Eight M6 x 20 socket screws with 10 mm heads hold the 10 mm thick bonnet plate of a vacuum valve to its body, and a loose plate is wanted beneath the heads, so that they turn on it and not on the bonnet. From the centre of the 127 x 70 mm bonnet plate, x lengthwise, the screws stand at x 0 and ±45, y ±27 and at x ±57.5, y 0, and enter threads 9.5 mm deep; a 38 mm tube with weld beads round its foot rises at x 26.5, y 0, and carries a 64 mm flange, welded to its far end. The part sits in room air, is baked at 150 °C with the valve, and bears the screws' tightening force plus 1.3 kN from the locked mechanism, shared unevenly by the screws; 400 a year are needed.

The screws leave little choice of thickness. At 3 mm, a 20 mm screw still has 20 − 10 − 3 = 7 mm in its thread, more than one diameter; a 5 mm plate would leave only 5 mm. I laser cut it from 304 sheet, which needs no coating and survives the bake.

The outline matches the bonnet plate at 127 x 70 mm, and at the corners too: both have 3 mm. With 1 mm corners, each would jut out 0.8 mm past the bonnet, where it could catch a hand. The eight holes are 6.6 mm, the usual clearance for M6.

The tube's hole is 44 mm, 3 mm larger all round than the tube, so the plate lies flat past the weld beads. It still leaves full support for the nearest head: the hole ends at x 48.5 and that head begins at x 52.5. At the outer end the same head stops 1 mm inside the plate's edge. The tube's 64 mm flange can't pass the 44 mm hole, so the plate must go over the tube before that flange is welded on.

The model, in build123d:

```python
"""Backing plate."""

from build123d import *

PLATE_L = 127
PLATE_W = 70
BACKING_R = 3  # as on the bonnet plate, so that no corner juts out
BACKING_T = 3
SCREW_CLEAR = 6.6
BONNET_HOLES = [(u, v) for u in (-45, 0, 45) for v in (-27, 27)] + [(-57.5, 0), (57.5, 0)]
BACKING_HOLE = 44
STEM_Z = 26.5
CUT = Mode.SUBTRACT

with BuildPart() as plate:
    with BuildSketch():
        RectangleRounded(PLATE_L, PLATE_W, BACKING_R)
        with Locations(*BONNET_HOLES):
            Circle(SCREW_CLEAR / 2, mode=CUT)
        with Locations((STEM_Z, 0)):
            Circle(BACKING_HOLE / 2, mode=CUT)  # clears the tube's stitch welds
    extrude(amount=BACKING_T)

result = plate.part
```
